Design the front lifting point for the robot's hull, one for each side, 80 a year. It takes a shackle with a 16 mm pin and must carry 5,400 N straight up.

The hull there is 4 mm steel plate with no frame behind it. Take the lower corner of the side as datum. From it the side rises upright for 77 mm, and a sloping face runs 57 mm inward and 43 mm down. The bend between them has an outside radius of 9 mm.

A moving rubber track passes 58 mm below the corner and stands out 15 mm past the side. Nothing may stand out more than 40 mm. The lug lives in muddy water and gets knocked against gates.

A lug on the flat side would pull at unsupported 4 mm plate. I wrap it round the corner instead, where the bend stiffens the shell, and weld it along both faces: 66 mm up the side and 50 mm down the slope.

It is laser-cut from 12 mm S355 and painted with the hull. The 18 mm eye sits 18 mm out from the side and 22 mm above the corner. The shackle's ears reach about 17 mm round the pin, so it can't sit closer in. That holds the moment to 5,400 x 18 = 97 N m. Even if only the upright leg worked, that would be about 11 MPa.

At least 9 mm of metal surrounds the eye on its free sides. The pin bears at 5,400 / (16 x 12) = 28 MPa. The outline ends 36 mm from the side and 28 mm above the track, with 18 mm radii so that it slides along a gate when the hull rises or sinks against it. They don't help when the robot drives past a gate post: the plate stands across the hull, and its flat face catches on anything within 36 mm of the side and may dent the shell. Posts must be passed with at least 40 mm to spare.

The height of the eye keeps the shackle off the track. Slack, it hangs about 60 mm below the eye, or 72 mm if it is a bow shackle, and the track runs 58 + 22 = 80 mm below it. With the eye 10 mm below the corner that would be only 48 mm, and a shackle left on would fall against the moving track. A sling still reaches the track and must come off before the tracks turn.

The model, in build123d:

```python
"""Front lug. x = 0 is the hull's side and y = 0 the height of the eye, 22 above the corner; x points outward, y up."""

import math
from build123d import *

HULL_W = 870
TUB_W = 440
SPONSON_Z = 315  # underside of the hull over the tracks
LOWER_CHAMFER = (57, 43)  # across, up
SHELL_T = 4
BEND_R = 5
FLANGE_H = 23
LID_Z = 505
LID_W = 780
LID_T = 5
LUG_T = 12
LUG = (36, 64, 18)  # reach and height of the rear lug, not used here; eye, the same on both
FRONT_LUG = (18, 380, 18, 424)  # its eye from the side and its height, where a slack shackle clears the track; radius round it, top of its foot
FLANGE_TOP = LID_Z - LID_T
FLANGE_Z = FLANGE_TOP - FLANGE_H
TUB_IN = TUB_W / 2 - SHELL_T
CUT = Mode.SUBTRACT


def sin(angle):
    return math.sin(math.radians(angle))


def cos(angle):
    return math.cos(math.radians(angle))


def tan(angle):
    return math.tan(math.radians(angle))


def outline(corners, plane=Plane.XY):
    """A closed sketch through corners (x, y) or (x, y, radius)."""
    points, stretches = [Vector(*c[:2]) for c in corners], []
    for k, corner in enumerate(corners):
        here = points[k]
        if len(corner) < 3 or not corner[2]:
            stretches.append([here])
            continue
        back, on = (points[k - 1] - here).normalized(), (points[(k + 1) % len(points)] - here).normalized()
        half_angle, radius = back.get_angle(on) / 2, corner[2]
        reach = radius / tan(half_angle)
        stretches.append([here + back * reach, here + (back + on).normalized() * (radius / sin(half_angle) - radius), here + on * reach])
    with BuildSketch(plane) as sketch:
        with BuildLine():
            for stretch, following in zip(stretches, stretches[1:] + stretches[:1]):
                if len(stretch) == 3:
                    ThreePointArc(*stretch)
                if (following[0] - stretch[-1]).length > 1e-6:
                    Line(stretch[-1], following[0])
        make_face()
    return sketch.sketch


SHELL_TOP = (LID_W / 2 + SHELL_T / 2 * cos(45), FLANGE_Z + SHELL_T / 2 * cos(45))
SIDE_LINE = [(TUB_IN, SPONSON_Z), (HULL_W / 2 - LOWER_CHAMFER[0], SPONSON_Z), (HULL_W / 2, SPONSON_Z + LOWER_CHAMFER[1]), (HULL_W / 2, SHELL_TOP[1] - HULL_W / 2 + SHELL_TOP[0]), SHELL_TOP]

out, eye_z, radius, top = FRONT_LUG
corner, tuck = SIDE_LINE[2][1] - eye_z, 0.7
with BuildPart() as lug:
    with BuildSketch():
        add(outline([(-tuck * LOWER_CHAMFER[0], corner - tuck * LOWER_CHAMFER[1]), (out + radius, -2 * radius, radius), (out + radius, radius / 2, radius), (0, top - eye_z), (0, corner, BEND_R + SHELL_T)]))
        with Locations((out, 0)):
            Circle(LUG[2] / 2, mode=CUT)
    extrude(amount=LUG_T)

result = lug.part
```
